Small painting tongs must tilt for setting and then stay put. This part connects their gripper to the end of an arm. Datum: the pivot, on a flat of the arm 30 long and 10.6 wide, facing the front. X runs along the arm, outward.
- One M6 screw with a 26 mm washer clamps it to the flat.
- The gripper's back, 24 × 31, needs a face square to the arm at X 26. Its middle lies 24 behind the flat and 4 below the pivot. Two M4 screws, 20 apart horizontally, enter from the arm's side.
- The tongs weigh 0.4 kg, centred 70 beyond that face. The branch weighs 0.25 kg, centred 190 beyond it.
- Paint and solvent reach it.
- 40 a year.

The two faces stand at right angles, so one bend in one sheet gives both. I use 4 mm 5052-H32 because it takes the inside radius of 5 without cracking; 6061-T6 would be doubtful there.

The ear lies on the arm's flat with a 6.6 hole. It widens from a rounded nose to 50 high at the bend, so the load passes into the full height of the plate.

Tongs and branch twist the plate by 3.9 × 70 + 2.45 × 190 = 740 N mm. Over a 50 × 4 section that is about 3 MPa, so 4 mm is stiff as well as strong. The gripper's two 4.5 holes sit 14 and 34 behind the flat. On that side the plate runs down to 52 below the pivot. It is laser-cut, bent and anodised.

The model, in build123d:

```python
"""Tool swivel. An ear on the rod's flat, bent round into the plate that carries the tongs."""

from build123d import *

RIGHT = (1, 0, 0)
BACK = (0, 1, 0)
UP = (0, 0, 1)
BOTH = (-1, 1)
CLEAR = {3: 3.4, 4: 4.5, 5: 5.5, 6: 6.6, 8: 9}
GRIPPER_HOLES = 20
SWIVEL_T, SWIVEL_REACH, SWIVEL_PLATE, TONGS_Y, TONGS_Z = 4, 26, (50, -52, 25), 24, -4


def at(origin, z=UP, x=None):
    """A place whose z axis points along z."""
    return Plane(origin, x_dir=x or (BACK if abs(Vector(z).X) > 0.9 else RIGHT), z_dir=z).location


def on_x(spots, x):
    return [(x, a, b) for a, b in spots]


def block(x, y, z, mode=Mode.ADD):
    """A box; each size is (from, to), or a length about zero."""
    spans = [sorted(s) if isinstance(s, tuple) else (-s / 2, s / 2) for s in (x, y, z)]
    with Locations(tuple((a + b) / 2 for a, b in spans)):
        Box(*(b - a for a, b in spans), mode=mode)


def drill(diameter, depth, spots, out=UP):
    """Holes into the face that looks along out."""
    with Locations(*[at(spot, out) for spot in spots]):
        Cylinder(diameter / 2, depth, align=(Align.CENTER, Align.CENTER, Align.MAX), mode=Mode.SUBTRACT)


def bent_section(plane, points, thickness, radius=None):
    """The section of a bent sheet whose middle runs through the points."""
    radius = radius or thickness
    line = [Vector(p) for p in points]
    ways = [(b - a).normalized() for a, b in zip(line, line[1:])]
    sides = {}
    for side in BOTH:
        sides[side] = []
        for point, before, after in zip(line, ways[:1] + ways, ways + ways[-1:]):
            mitre = Vector(UP).cross(before + after) / (1 + before.dot(after))
            inside = side * before.cross(after).Z > 0
            sides[side].append((point + mitre * (side * thickness / 2), radius if inside else radius + thickness))
    with BuildSketch(plane) as section:
        Polygon(*[tuple(corner)[:2] for corner, _ in sides[-1] + sides[1][::-1]], align=None)
        for corner, size in sides[-1][1:-1] + sides[1][1:-1]:
            fillet(section.vertices().sort_by_distance(corner)[0], size)
    return section.sketch


def pair(distance, middle=(0, 0)):
    return [(middle[0] + s * distance / 2, middle[1]) for s in BOTH]


width, low, high = SWIVEL_PLATE
middle, root, nose = SWIVEL_T / 2, SWIVEL_REACH - 11, 16
line = [(root, -middle), (SWIVEL_REACH - middle, -middle), (SWIVEL_REACH - middle, width - SWIVEL_T)]
with BuildPart() as swivel:
    extrude(bent_section(Plane.XY, line, SWIVEL_T, 5), amount=high, both=True)
    with BuildSketch(Plane.XZ) as ear:
        Polygon((root, -high), (root, high), (-nose, 10), (-nose, -10), align=None)
        fillet(ear.vertices().group_by(Axis.X)[0], 12)
    extrude(amount=SWIVEL_T)
    block((SWIVEL_REACH - SWIVEL_T, SWIVEL_REACH), (10, width - SWIVEL_T), (low, 0))
    drill(CLEAR[6], SWIVEL_T, [(0, 0, 0)], BACK)
    drill(CLEAR[4], SWIVEL_T, on_x(pair(GRIPPER_HOLES, (TONGS_Y, TONGS_Z)), SWIVEL_REACH), RIGHT)

result = swivel.part
```
